This part closes a delivery robot's frame and carries its load deck. x runs across and y to the rear, from the middle of the drive axle; its underside is 194 mm above the floor.

Below it:
- frame walls 10 mm thick, M5 threads at x ±99, y -90, 0, 95, 205;
- pillars, M6 threads at (±188, -138), (±106, -216) and (±122.25, -50);
- springs, up to 200 N each, held by M6 screws at (±122.25, 0);
- a sensor, M3 at (±20, -60), and a scanner's carrier, M4 at (±36, ±36), both screwed from below. The scanner's 56 mm square base passes up through the middle.

Above it:
- front deck posts, M6 at (±150, -171);
- rear deck posts, M6 at (±121.5, 145) and (±150, 178.5), up to 420 N each, with a cable way of 18 mm midway between the screws;
- covers, M4 at (±180, ±40) and (±55, ±205);
- the shell's flange, which rests on the rim. The shell is 443 x 493 inside.

Yearly need: 1,000. Damp air.

The worst load is a rear post: 420 N, centred 32 mm outside the wall's face. That is 13 N m. Spread over a strip 80 mm wide, a 4 mm plate sees about 62 MPa, well under the 235 MPa of S235. Each front post stands almost midway between two pillars, so it needs nothing more.

So the part stays flat: 4 mm S235, laser-cut, with no ribs or bends. The outline is 440 x 490 mm, 1.5 mm inside the shell, and its rim carries the shell's flange.

The middle has a 58 mm square opening, 1 mm clear of the scanner's base all round. The scanner can then be lowered from inside without disturbing the deck.

Posts, pillars and walls have their own threads and get clearance holes. Covers, springs, sensor and carrier screw into threads in the plate, which saves nuts that nobody could reach once the frame is closed. Powder coating follows tapping, with all 16 threads plugged, since the powder would otherwise clog them.

The model, in build123d:

```python
"""Top plate."""

import math
from build123d import *

CLEAR = {3: 3.4, 4: 4.5, 5: 5.5, 6: 6.6, 8: 9}  # ISO 273, medium
CORE_X, CORE_Y, SIDE_FLAT, END_FLAT, BOW = 150, 175, 20, 40, 11
COVER_SCREWS = [(s * x, y) for s in (-1, 1) for x, y in ((180, 40), (55, 205))]
ROOF_Z, PLATE_T, ROOF_R = 194, 4, 70
LONG_PILLARS = [(s * x, y) for s in (-1, 1) for x, y in ((188, 138), (106, 216))]
FRAME_X = 99
FRAME_T = 10
ROOF_SCREW_YS = (-90, 0, 95, 205)
FRAME_OUT = FRAME_X + FRAME_T / 2
PIVOT_Y = 100
WASHER_T = 3
SLEEVE_L = 30.5
DROOP_ARM = 45
BUMP_ARM = 150
ROCKER_X = FRAME_OUT + WASHER_T + SLEEVE_L / 2
LIDAR_BASE = 56
HANGER_HOLES = (72, 72)
IMU_Y = -60
IMU_HOLES = 40
WAY_D = 18  # holes for cable bushes
POST_X = 150
POST_Y = -171
DUCT_RADIUS = 211
DUCT_ANGLE = 40
DUCT_SCREW = 22
DUCTS = [Rot(0, 0, 90 + s * DUCT_ANGLE) * Pos(DUCT_RADIUS, 0) for s in (-1, 1)]
DUCT_SCREWS = [tuple((duct * Pos(s * DUCT_SCREW, 0)).position)[:2] for duct in DUCTS for s in (-1, 1)]
DUCT_WAYS = [tuple(duct.position)[:2] for duct in DUCTS]
POSTS = [(-POST_X, POST_Y), (POST_X, POST_Y)]


def grid(size, x=0, y=0):
    return [(x + i * size[0] / 2, y + j * size[1] / 2) for i in (-1, 1) for j in (-1, 1)]


def both(points):
    """The points, and the same turned half round."""
    return [(s * x, s * y) for s in (1, -1) for x, y in points]


def ahead(points):
    """The points, turned half round to the front."""
    return [(-x, -y) for x, y in points]


def pairs(points):
    """The points on the left, then their mirror images on the right."""
    return [(s * x, y) for s in (1, -1) for x, y in points]


def on_walls(ys):
    return pairs([(FRAME_X, y) for y in ys])


def bow(run):
    """Radius and angle of the arc that falls back by BOW over that run."""
    radius = (run ** 2 + BOW ** 2) / (2 * BOW)
    return radius, math.degrees(math.asin(run / radius))


SIDE_BOW, END_BOW = bow(CORE_Y - BOW - SIDE_FLAT), bow(CORE_X - BOW - END_FLAT)
ARCS = [((CORE_X - SIDE_BOW[0], SIDE_FLAT), *SIDE_BOW), ((CORE_X - BOW, CORE_Y - BOW), 0, 90 - SIDE_BOW[1] - END_BOW[1]), ((END_FLAT, CORE_Y - END_BOW[0]), *END_BOW)]


def outline(r):
    with BuildSketch() as plan:
        with BuildLine():
            Line((CORE_X + r, 0), (CORE_X + r, SIDE_FLAT))
            start = 0
            for centre, radius, angle in ARCS:
                if radius + r:
                    CenterArc(centre, radius + r, start, angle)
                start += angle
            Polyline((END_FLAT, CORE_Y + r), (0, CORE_Y + r), (0, 0), (CORE_X + r, 0))
        make_face()
        mirror(about=Plane.YZ)
        mirror(about=Plane.XZ)
    return plan.sketch


DROOP_BUFFERS, BUMP_BUFFERS, SPRINGS = (pairs([(ROCKER_X, y)]) for y in (PIVOT_Y - DROOP_ARM, PIVOT_Y - BUMP_ARM, 0))
IMU_SCREWS = [(s * IMU_HOLES / 2, IMU_Y) for s in (-1, 1)]
ROOF_TAPS = ((3, IMU_SCREWS), (4, both(COVER_SCREWS) + grid(HANGER_HOLES)), (6, SPRINGS))

with BuildPart() as plate:
    with BuildSketch(Plane.XY.offset(ROOF_Z)):
        add(outline(ROOF_R))
        RectangleRounded(LIDAR_BASE + 2, LIDAR_BASE + 2, 6, mode=Mode.SUBTRACT)
        for d, points in ((WAY_D, DUCT_WAYS), (CLEAR[6], ahead(LONG_PILLARS) + BUMP_BUFFERS + POSTS + DUCT_SCREWS), (CLEAR[5], on_walls(ROOF_SCREW_YS)), *ROOF_TAPS):
            with Locations(*points):
                Circle(d / 2, mode=Mode.SUBTRACT)
    extrude(amount=PLATE_T)

result = plate.part
```
